Between strokes an electronic pipette of up to 180 g should hang on the index finger by a rest at the back of its handle, so that the hand can relax. The rest sits on a flat, upright wall 1.8 mm thick and must be adjustable by 4 mm up and down; measured from its clamping axis at the middle setting, the wall has a slot 3.4 mm wide from 12.3 mm below to 5.5 mm above, which must stay covered, and behind the slot runs a channel 5.8 mm wide and 2.4 mm deep. When a thumb leans on the ejector the finger may bear up on the rest with 45 N, 15 mm out from the wall; 20,000 a year are needed, and they are wiped with 70% ethanol.

The weight alone would ask little; the 45 N from a leaning thumb sets the section. The hook is about 3.3 mm thick and 15.8 mm wide where its root fillet ends, 6.6 mm out from the wall. The bending stress there is 45 x 8.4 / (15.8 x 3.3² / 6) = 13 MPa, which PC-ABS bears. Its end dips, so the handle does not slide off a relaxed finger.

An M3 screw and a square nut in the channel clamp the rest at any height. The screw's head is sunk, with 1.5 mm of plastic under it. Below the screw a 3.1 mm wide peg runs in the slot and keeps the rest from turning.

The saddle reaches 18 mm below the screw. At the highest setting that is still 14 mm below the middle position, past the slot's end at 12.3 mm.

The part is injection moulded, with one slide for seat and peg and another for the screw's hole.

The part in CadQuery (millimetres):

```python
"""Finger rest."""

import cadquery as cq

WALL = 1.8
REST_T = 3
REST_W = 15
REST_PEG = 4.6
SLOT_W = 3.4
NUT_W = 5.5
REST_SKIRT, REST_SEAT = 18, 1.5  # the skirt covers the slot at every setting, and the screw's head is sunk


def outline(*corners):
    """A closed outline; a corner's third number is its radius."""
    points = [c[:2] for c in corners]
    sketch = cq.Sketch().polygon([*points, points[0]])
    for x, y, r in (c for c in corners if len(c) == 3):
        sketch = sketch.vertices(cq.selectors.NearestToPointSelector((x, y, 0))).fillet(r).reset()
    return sketch


def across(*corners, width=80):
    """A side view (y, z) drawn out across the handle."""
    return cq.Workplane("YZ").placeSketch(outline(*corners)).extrude(width / 2, both=True)


w = REST_W / 2
rest = across((0, -REST_SKIRT), (REST_T, -REST_SKIRT, 1.5), (REST_T + 0.5, 15, 3), (20, 14.2, 12), (30, 5.5), (32, 7.7), (21, 17.5, 15), (0, 18.5, 1))
plan = (
    cq.Workplane("XY", origin=(0, 0, -REST_SKIRT - 1))
    .placeSketch(outline((-w, -1), (w, -1), (w, 31.5, 6), (-w, 31.5, 6)))
    .extrude(39, taper=-0.7)
)
# the peg runs in the shell's slot and lies against a flat of the nut
peg = (
    cq.Workplane("XZ", origin=(0, 0, -NUT_W / 2 - 0.15 - REST_PEG / 2))
    .rect(SLOT_W - 0.3, REST_PEG)
    .extrude(WALL + 1.1)
    .edges("|Y")
    .fillet(0.3)
)
rest = (
    rest.intersect(plan)
    .union(peg)
    .copyWorkplane(cq.Workplane("ZX", origin=(0, REST_T + 1, 0)))
    .pushPoints([(0, 0)])
    .cboreHole(2 * 1.6, 2 * 3.1, REST_T + 1 - REST_SEAT, 6)
)

result = rest
```
